Renters plug four battery packs into a drone from above, and this piece holds the four sockets; 120 are needed a year. Positions are from the aircraft's centre, x sideways and y to the rear. The socket bodies are 16 x 35 mm, long side along y, at x = -30, -10, 10 and 30 on y = 140, each held by M3 screws 22 mm before and behind its centre. Three M3 posts carry the piece at (0, 161), (45, 131) and (-45, 131). Allow 100 N by hand on any socket. A deck must lift out past it with everything still wired: its edge reaches y = 113, then runs on each side from x = 41, y = 114 to x = 54, y = 136.

Every interface is in one plane, so this is a flat plate, laser-cut from 3 mm 6061-T6 and screwed to the posts. No tooling is needed for 120 a year.

The openings are 16.4 x 35.4 mm, 0.2 mm clear all round. At 20 mm pitch that leaves 3.6 mm webs between them; 3 mm sheet keeps these stiff when a plug is pushed home. All four socket centres lie inside the triangle of posts, the outer ones by a small margin: at y = 140 the triangle reaches x = 31.5. A push on a socket's centre therefore loads the posts downward and doesn't tip the plate.

The front edge stays at y = 113.3 or behind, and the flanks slope along the deck's edge, so the deck passes upward. Front and rear edges keep at least 4.4 mm from the socket screws' centres, which leaves 2.7 mm of metal or more between these holes and the edges. Toward the openings the same holes have 2.6 mm. The thinnest metal beside any hole is 2.4 mm, from the rear post's hole to the corners of the two middle openings.

The model, in FreeCAD:

```python
"""Inlet plate. Carries the packs' sockets on posts of its own, so that no wire ties the deck down."""

import math

import FreeCAD as App
import Part
from FreeCAD import Vector

CLEAR = {2: 2.4, 2.5: 2.9, 3: 3.4, 4: 4.5, 5: 5.5, 6: 6.6}
PLATE = 3
INLET_X = (-30, -10, 10, 30)
INLET_Y = 140
INLET_SCREW = 22
INLET_POSTS = [(0, 161), (45, 131), (-45, 131)]
QS8 = (16, 35)
SIDES = (1, -1)


def outline(corners):
    """A flat shape through corners (x, y) or (x, y, radius)."""
    points = [Vector(c[0], c[1], 0) for c in corners]
    ends, arcs = [], []
    for i, c in enumerate(corners):
        p = points[i]
        if len(c) == 2:
            ends.append((p, p))
            arcs.append(None)
            continue
        radius = c[2]
        back = (points[i - 1] - p).normalize()
        ahead = (points[(i + 1) % len(points)] - p).normalize()
        half_angle = back.getAngle(ahead) / 2
        reach = radius / math.tan(half_angle)
        inward = (back + ahead).normalize()
        start, end = p + back * reach, p + ahead * reach
        middle = p + inward * (radius / math.sin(half_angle) - radius)
        ends.append((start, end))
        arcs.append(Part.Arc(start, middle, end).toShape())

    edges = []
    for i, arc in enumerate(arcs):
        if arc:
            edges.append(arc)
        edges.append(Part.LineSegment(ends[i][1], ends[(i + 1) % len(ends)][0]).toShape())
    return Part.Face(Part.Wire(edges))


def mirrored(half):
    """Corners on the +x side, and then their mirror images."""
    return half + [(-x, *rest) for x, *rest in half[::-1]]


def pierce(d, points):
    """Round holes through the plate."""
    return [Part.makeCylinder(d / 2, PLATE, Vector(x, y, 0)) for x, y in points]


def sheet(profile, thickness):
    return profile.extrude(Vector(0, 0, thickness))


INLET_HOLES = [(x, INLET_Y + s * INLET_SCREW) for x in INLET_X for s in SIDES]

near, far = INLET_Y - INLET_SCREW - 4.7, INLET_Y + INLET_SCREW + 4.7
plate = sheet(outline(mirrored([(28, near), (39, near + 1.5, 4), (51.5, INLET_POSTS[1][1] + 2, 6), (41.5, far - 6, 4), (34, far, 3)])), PLATE)

w, h = (QS8[0] + 0.4) / 2, (QS8[1] + 0.4) / 2
windows = [
    sheet(outline([(x - w, INLET_Y - h, 1), (x + w, INLET_Y - h, 1), (x + w, INLET_Y + h, 1), (x - w, INLET_Y + h, 1)]), PLATE)
    for x in INLET_X
]

result = plate.cut(windows + pierce(CLEAR[3], INLET_HOLES + INLET_POSTS))
Part.show(result)
```
